This leg carries a 56 g marching toy at every other step. Its datum is the crank pin, 1.4 mm in diameter, which circles at 1.2 mm radius. A fixed 1.4 mm stud, 27.5 mm above the crank's axis, guides the leg, which has 0.5 mm of room there between flange and washer. The ground is about 20 mm below the pin. The leg must also carry a 1.5 mm pin, 12 mm up, to work an arm, and give an anvil access to a shaft end 20.2 mm up. A foot shell stands 0.8 to 12.6 mm outboard, from 14.2 mm ahead to 17 mm behind, held by four 1.8 mm tabs. The toy's middle is 6.5 mm inboard of the leg, and it must not topple while its opposite foot is lifted by up to 2.4 mm and passes. 50,000 a year.

The weight lies inboard of the foot, so the sole has to reach under the body. I fold leg and sole from one piece of 0.4 mm DC01, zinc-plated, in a progressive die.

Two prongs, 2.8 mm wide and 9.6 mm ahead of and behind the pin, run inboard to 5 mm past the toy's middle. With the weight shared evenly, each tip carries up to 0.22 N, 11.9 mm from the sole: 0.22 × 11.9 / 0.075 = 35 MPa. The narrow prongs let the opposite foot's pass over them.

The plate is 10.6 mm wide and narrows to 5.4 mm at the top. The crank's hole is 1.5 mm. The guide's slot is 1.5 mm wide, with 2.7 mm between its end centres, for 2.4 mm of travel. A wider slot at 20.2 mm lets the anvil through, and a 1.6 mm hole takes the arm's pin.

The sole stands out 0.4 mm round the foot shell as a welt, with notches for its four tabs.

The model, in build123d:

```python
"""Left leg. Leg plate and sole in one; the crank pin's hole is the origin, y is up and z outward."""

from math import atan2, radians, sqrt, tan
from build123d import *

TIN = 0.2
TAB_R = 0.15
PIN_HOLE = 1.6
MODULE = 0.3
MAIN_TEETH = 56
CRANK_TEETH = 10
IDLER_TEETH = 20
MESH_IN = 0.06  # arbor and crankshaft stand closer by about the play of their pivots
CRANK = (0, 21.0)
THROW = 1.2
ARBOR_Y = 3.3
ARBOR = (ARBOR_Y, CRANK[1] + sqrt((MODULE * (MAIN_TEETH + CRANK_TEETH) / 2 - MESH_IN) ** 2 - ARBOR_Y**2))
SHOULDER = (0, ARBOR[1] + sqrt((MODULE * (MAIN_TEETH + IDLER_TEETH) / 2) ** 2 - ARBOR_Y**2))
GUIDE = (0, 48.5)
LEG_X, LEG_T, LEG_W, LEG_L = 6.5, 0.4, 10.6, 20.3  # LEG_L: crank pin to sole
LEG_TOP_W, ARBOR_ROOM, SHAFT_ROOM = 5.4, 3.5, 3.6
LEG_HOLE = 1.5
ARM_PIN = {1: (0, 12.0), -1: (-2.8, 16.5)}  # on the leg, from the crank pin
FOOT_W = 11.8
FOOT_TOE = -14.2
FOOT_HEEL = 17.0
FOOT_R = 2.6
FOOT_X = LEG_X + 2 * LEG_T + FOOT_W / 2
FOOT_TAB_Y, FOOT_TAB_W, WELT = (-6.7, 12.7), 1.8, 0.4
PRONG_Y, PRONG_W, PRONG_TIP = 9.6, 2.8, -5.0


def band(points, t, r):
    """Section of a sheet t thick whose middle runs through points; r is the inside radius of its folds."""
    points = [Vector(*p) for p in points]
    ways = [(b - a).normalized() for a, b in zip(points, points[1:])]
    left = [Vector(-w.Y, w.X) for w in ways]
    with BuildSketch() as section:
        with BuildLine():
            for off in (t / 2, -t / 2):
                last = points[0] + left[0] * off
                for k, corner in enumerate(points[1:-1]):
                    turn = atan2(ways[k].cross(ways[k + 1]).Z, ways[k].dot(ways[k + 1]))
                    back = (r + t / 2) * tan(abs(turn) / 2)
                    start, end = corner - ways[k] * back + left[k] * off, corner + ways[k + 1] * back + left[k + 1] * off
                    if (start - last).length > 1e-6:
                        Line(last, start)
                    TangentArc(start, end, tangent=ways[k])
                    last = end
                Line(last, points[-1] + left[-1] * off)
            for k in (0, -1):
                Line(points[k] + left[k] * (t / 2), points[k] - left[k] * (t / 2))
        make_face()
    return section.sketch


def straightened(points, t, r):
    """The same run with its last fold still open, as a tab leaves the die."""
    a, b, c = (Vector(*p) for p in points[-3:])
    turn, mid = radians((b - a).get_angle(c - b)), r + t / 2
    end = b + (b - a).normalized() * ((c - b).length - 2 * mid * tan(turn / 2) + mid * turn)
    return [*points[:-2], (end.X, end.Y)]


def leaf(at, along, toward, width, points, t=TIN, r=TAB_R, closed=True):
    """A flange or tab that grows from at; points are (along, toward) on the middle of the sheet."""
    plane = Plane(origin=at, x_dir=along, z_dir=Vector(along).cross(Vector(toward)))
    with BuildPart() as tab:
        extrude(plane * band(points if closed else straightened(points, t, r), t, r), amount=width / 2, both=True)
    return tab.part


def square_fold(length, t, r):
    """Run of a flange that starts where the flat ends; length is taken from the flat's far face."""
    return [(0, 0), (r + t / 2, 0), (r + t / 2, length - t / 2)]


def sided(part, side):
    """The left piece, or its mirror image for the right."""
    with BuildPart() as piece:
        add(part if side > 0 else part.mirror(Plane.XY))
    return piece.part


side = 1

guide, shoulder, ankle = GUIDE[1] - CRANK[1], SHOULDER[1] - CRANK[1], 2 * LEG_T - LEG_L
top = guide + THROW + LEG_HOLE / 2 + 1.1
with BuildPart() as leg:
    with BuildSketch() as plate:
        half = [(LEG_W / 2, ankle), (LEG_W / 2, shoulder), (LEG_TOP_W / 2, top)]
        Polygon(*half, *[(-x, y) for x, y in half[::-1]], align=None)
        if side < 0:
            with Locations((ARBOR[0], ARBOR[1] - CRANK[1])):
                Circle(ARBOR_ROOM, mode=Mode.SUBTRACT)
        fillet(plate.vertices().filter_by(lambda v: v.Y > 0), 0.8)
        Circle(LEG_HOLE / 2, mode=Mode.SUBTRACT)
        with Locations(ARM_PIN[side]):
            Circle(PIN_HOLE / 2, mode=Mode.SUBTRACT)
        with Locations((0, guide)):
            SlotCenterToCenter(2 * THROW + 0.3, LEG_HOLE, 90, mode=Mode.SUBTRACT)
        with Locations((0, shoulder)):
            SlotCenterToCenter(2 * THROW - 0.8, SHAFT_ROOM, 90, mode=Mode.SUBTRACT)
    extrude(amount=LEG_T)
    add(leaf((0, ankle, LEG_T / 2), (0, -1, 0), (0, 0, 1), LEG_W, square_fold(3, LEG_T, LEG_T), LEG_T, LEG_T))
    with BuildSketch(Plane((0, -LEG_L, 0), x_dir=(1, 0, 0), z_dir=(0, -1, 0))):  # the sole: y runs outward
        middle = FOOT_X - LEG_X
        with Locations(((FOOT_TOE + FOOT_HEEL) / 2, middle)):
            RectangleRounded(FOOT_HEEL - FOOT_TOE + 2 * WELT, FOOT_W + 2 * WELT, FOOT_R + WELT)
        with Locations(*[(y, (PRONG_TIP - LEG_X + middle) / 2) for y in (PRONG_Y, -PRONG_Y)]):
            SlotOverall(middle + LEG_X - PRONG_TIP, PRONG_W, 90)
        with Locations(*[(y, middle + s * (FOOT_W / 2 + 0.5)) for y in FOOT_TAB_Y for s in (1, -1)]):
            Rectangle(FOOT_TAB_W + 0.3, 1 + 2 * (TIN + TAB_R), mode=Mode.SUBTRACT)
        Rectangle(LEG_W + 1.6, 2 * (2 * LEG_T + TIN + TAB_R), mode=Mode.SUBTRACT)
    extrude(amount=-LEG_T)

result = sided(leg.part, side)
```
